In an angle stop valve, drawn standing on its inlet, this piece turns the water from a vertical inlet into a horizontal outlet, and shuts it off after a quarter turn about the vertical axis. Taking its centre as datum, it runs between two seats on the outlet axis, each dished to a 14.5 mm sphere, with a 7 mm bore and contact out to 4.13 mm from that axis. A stem above turns it with a tang 2.85 mm thick and 8.5 mm long, which ends 4.8 mm above the centre and hangs from a collar at 6.8 mm; the tang lies across the outlet when open and along it when shut. The piece slides in along the outlet axis through a 15 mm bore. It works in drinking water at up to 8.6 bar and 71 °C, must leave at least 6.5 mm clear, and should be impossible to fit the wrong way round. Yearly need: 100,000.

A 7 mm port runs right through, and a 7 mm hole from below meets it. This T shape works either way round, so it cannot be fitted wrongly. After a quarter turn, solid sphere covers the outlet seat.

The slot for the tang is 3 mm wide, 0.15 mm wider than the tang, so the seats alone centre the ball. It runs across the port and so lies along the outlet when shut, which lets water pressure slide the ball onto the outlet seat. Its floor is 4.5 mm above centre: outside the seat's 4.13 mm contact, and 1 mm above the port. The tang's corners still engage 1.07 mm deep.

The top is flattened at 6.4 mm, 0.4 mm below the stem's collar. The port's ends are flattened to 12.5 mm overall.

Low-lead brass C46500 suits drinking water and turns from bar; chrome plating gives the sphere a hard, smooth face for the seats.

CAD program (CadQuery, mm):

```python
"""Ball. A T passage, whose bottom hole always faces the inlet. Shut, the slot lies along the outlet axis, and the ball floats onto the outlet seat."""

import cadquery as cq

BALL_D, BALL_L, BALL_TOP, PORT_D = 14.5, 12.5, 6.4, 7
SLOT_W, SLOT_FLOOR = 3, 4.5

envelope = cq.Workplane("XY", origin=(0, 0, BALL_TOP)).rect(2 * BALL_D, BALL_L).extrude(-2 * BALL_D)
cross_port = cq.Workplane("XZ").circle(PORT_D / 2).extrude(BALL_D / 2, both=True)
bottom_port = cq.Workplane("XY").circle(PORT_D / 2).extrude(-BALL_D)
slot = cq.Workplane("XY", origin=(0, 0, SLOT_FLOOR)).rect(BALL_D, SLOT_W).extrude(BALL_D)

ball = (
    cq.Workplane("XZ")
    .sphere(BALL_D / 2)
    .intersect(envelope)
    .cut(cross_port)
    .cut(bottom_port)
    .cut(slot)
)

result = ball
```
